Valves, sensors and glands screw into the wall of a steam chamber through nine equal threaded ports. Design the port; we need 5,400 a year.

Measure from the chamber's inner face. Seven ports sit in a 3 mm cylindrical wall of 386 mm bore, under 20 mm of insulation. Two sit in the 4 mm flat floor. The holes are 20 mm in diameter. A basket slides past the wall 11 mm away, so nothing may stand inside.

The fittings have R1/4 taper threads, 12 mm long, sealed with PTFE tape. They stop with 1.5 mm still showing, and some must be turned further until their outlet points the right way. Their bodies are up to 26 mm square and must stay outside the insulation. Probes of 4 mm pass through, and at one port a 6 mm thermostat bulb is fed in.

Saturated steam at 134 °C and 0.22 MPa; the water test is at 0.33 MPa.

I turn the port from 20 mm bar in 304 stainless, the same steel as the chamber, so that it can be welded in and stands wet steam. A skim to 19.8 mm fits the 20 mm hole with 0.1 mm all round.

It is 36 mm long. With its end at the chamber's inner face, it passes the 3 mm wall and 20 mm of insulation and still stands 13 mm clear, so the fittings' square bodies turn freely.

The thread is a parallel 1/4 pipe thread, 13 mm deep. The taper fitting enters 10.5 mm, which leaves depth for turning it on until it points right. The core hole runs 5 mm deeper, so the tap has room to run out. About 3.3 mm of wall stays round the thread. Pressure is no issue: 0.33 MPa on 136 mm² pushes with 45 N.

The inner half has an 8 mm bore, which passes the 6 mm bulb with 1 mm to spare on each side and leaves a thick wall at the weld.

The part in CadQuery (millimetres):

```python
"""Socket."""

import cadquery as cq

G14 = (13.157, 1.337)
SOCKET_D = 19.8
SOCKET_L = 36
SOCKET = [(4, 0), (SOCKET_D / 2, 0), (SOCKET_D / 2, SOCKET_L), (G14[0] / 2, SOCKET_L), (G14[0] / 2, SOCKET_L - 13), (5.9, SOCKET_L - 13), (5.9, SOCKET_L - 18), (4, SOCKET_L - 18)]

result = cq.Workplane("XZ").polyline(SOCKET).close().revolve(360, (0, 0), (0, 1))
```
